- Left wall of a control column with 220 V gear inside; it carries the main switch and two cable sockets.
- Datum: the column's lower front corner; y rearward, z up.
- Front sheet, 1.2 thick, butts on the wall's inner face. Its outside runs upright to z 652, leans back 12° to z 910, turns with radius 35 and runs level to y 180.
- Back sheet, 1.2 thick: outside at y 180. Floor: underside at z 0.
- Main switch: 64 square plate outside, body inside; stem 8 at y 55, z 604; M4 screws on a 52 square.
- Sockets: M16 threads at y 35 and 93, z 54, with nuts inside.
- Welded on outside: M6 earth stud at y 93, z 117; M4 cable stud at y 25.5, z 140.5.
- Loads: switch and plugs worked by hand.
- Outside wiped daily with damp cloths. Make 200 a year.

This wall closes the column's profile, so its outline follows the outside of front, top and back exactly. The neighbouring sheets butt on its inner face, and one weld round the edge shuts the box against damp.

It is flat 304 sheet, 1.2 thick like the front and back, so both edges of those seams melt alike. The laser cuts outline and holes together, which places switch and sockets without a drilling jig. It is brushed after welding, which also cleans up the seams.

- **Switch:** the 12 mm hole clears the 8 mm stem by 2 mm all round, so only the four 4.5 mm screw holes locate it.
- **Sockets:** 16.3 mm holes pass the M16 threads and leave a rim for flange and nut to clamp.
- **Edges:** the outer outline is broken 0.2, because cloths and hands run along it. The inner one stays square for the weld.

The part in build123d (millimetres):

```python
"""Column left side."""

import math
from build123d import *

LEFT = (-1, 0, 0)
BOTH = (-1, 1)
CLEAR = {3: 3.4, 4: 4.5, 5: 5.5, 6: 6.6, 8: 9, 16: 17}
SHEET_BREAK = 0.2  # brushed off the cut edges that a hand meets, on sheets too large for the tumbler
STAND_Z1 = 550
PAD_T = 8
COLUMN_Y0 = 397
COLUMN_TOP = 1468
COLUMN_CREASE = 1210
COLUMN_LEAN = 12
COLUMN_R = 35
COLUMN_T = 1.2
COLUMN_D = 180
COLUMN_Z0 = STAND_Z1 + PAD_T
COLUMN_H = COLUMN_TOP - COLUMN_Z0
GLAND_HOLE = 16.3
SIDE_SOCKET_Z = 612
SIGNAL_SOCKET_Y = 432
MOTOR_SOCKET_Y = 490
ISOLATOR_Y = 452
ISOLATOR_Z = 1162
ISOLATOR_SCREWS = 52


def grid(pitches, at=(0, 0)):
    """The four corners of a hole pattern."""
    return [(at[0] + a * pitches[0] / 2, at[1] + b * pitches[1] / 2) for a in BOTH for b in BOTH]


COLUMN_PROFILE = [(COLUMN_D, COLUMN_H), ((COLUMN_TOP - COLUMN_CREASE) * math.tan(math.radians(COLUMN_LEAN)), COLUMN_H), (0, COLUMN_CREASE - COLUMN_Z0), (0, 0)]


def column_side(outside, edge, *holes):
    """The outer skin's outline is broken; the inner one is welded. holes: (y, z, diameter), at their places in the machine."""
    with BuildPart() as sheet:
        with BuildSketch(Plane.YZ) as outline:
            Polygon(*COLUMN_PROFILE, (COLUMN_D, 0), align=None)
            fillet(outline.vertices().sort_by_distance(COLUMN_PROFILE[1])[0], COLUMN_R)
            for y, z, d in holes:
                with Locations((y - COLUMN_Y0, z - COLUMN_Z0)):
                    Circle(d / 2, mode=Mode.SUBTRACT)
        extrude(amount=COLUMN_T)
        if edge:
            chamfer(sheet.faces().sort_by(Axis((0, 0, 0), outside))[-1].outer_wire().edges(), edge)
    return sheet.part


edge = SHEET_BREAK

result = column_side(LEFT, edge, (ISOLATOR_Y, ISOLATOR_Z, 12), *[(*spot, CLEAR[4]) for spot in grid((ISOLATOR_SCREWS, ISOLATOR_SCREWS), (ISOLATOR_Y, ISOLATOR_Z))],
                   *[(y, SIDE_SOCKET_Z, GLAND_HOLE) for y in (SIGNAL_SOCKET_Y, MOTOR_SOCKET_Y)])
```
